Needed: 180,000 closures a year for the slot mouths of a small motor's stator, to keep the wire from the bore.

All sizes in mm. The slot lies between two teeth that stand at 20 degrees to its middle line. A film liner, 58 long and 0.25 thick, covers the slot and ends in two lips at the mouth. Measured along each tooth from the shaft axis, the lips' upper faces are at 20.15 and the coils begin at 20.8. The lips end 6.05 from the tooth's middle line, and the liner's side walls stand 3.5 from it.

- Close the gap between the lips over the liner's whole length.
- Any way over a surface from wire to steel must be 3 or more.
- It is pushed in lengthwise after winding, past finished coils, and then set in baked resin.

The section is the same from end to end, so the wedge is a drawn polyester profile, sawn to 58 mm like the liner. No tool is needed but the drawing die.

The two lips slope at 20 degrees to either side, and a flat strip would touch them only at their ends. The wedge is a shallow vee whose arms lie flat on both.

There is 0.65 mm between lip and coil. A thickness of 0.5 mm leaves 0.15 mm to slide past the wire. Each edge stops 0.3 mm short of the liner's wall, which makes the profile 7.0 mm wide at its broad side.

Each arm then laps its lip by 2.25 mm. From the coil, the surface path runs 0.15 mm down to the wedge, 0.5 mm over its edge, 2.25 mm between wedge and lip, and 0.25 mm over the film: 3.15 mm in all, just above the 3 mm asked.

The model, in FreeCAD:

```python
"""Slot wedge."""

from math import cos, radians, sin
import FreeCAD as App
import Part
from FreeCAD import Vector

SHEET = 0.5
END_SHEET = 1
STATOR_SHEETS = 100
STACK_L = SHEET * STATOR_SHEETS + 2 * END_SHEET
TEETH = 9
TOOTH_W = 6.5
TIP_U = 19.9
TOOTH_STEP = 360 / TEETH
LINER_T = 0.25
LINER_CUFF = 3
WEDGE_T = 0.5
WEDGE_PLAY = 0.3
LINER_L = STACK_L + 2 * LINER_CUFF


def polar(r, angle):
    return r * cos(radians(angle)), r * sin(radians(angle))


def turned(point, angle):
    c, s = polar(1, angle)
    return point[0] * c - point[1] * s, point[0] * s + point[1] * c


def wedge_outline():
    """A shallow vee that lies on both lips of the liner."""
    edge, lip = TOOTH_W / 2 + LINER_T + WEDGE_PLAY, TIP_U + LINER_T
    (x0, y0), (x1, y1) = (turned((u, edge), -TOOTH_STEP / 2) for u in (lip, lip + WEDGE_T))
    inner, outer = (u / cos(radians(TOOTH_STEP / 2)) for u in (lip, lip + WEDGE_T))
    return [(inner, 0), (x0, y0), (x1, y1), (outer, 0), (x1, -y1), (x0, -y0)]


points = [Vector(x, y, -LINER_L / 2) for x, y in wedge_outline()]
profile = Part.Face(Part.makePolygon(points + points[:1]))
wedge = profile.extrude(Vector(0, 0, LINER_L))

result = wedge
Part.show(result)
```
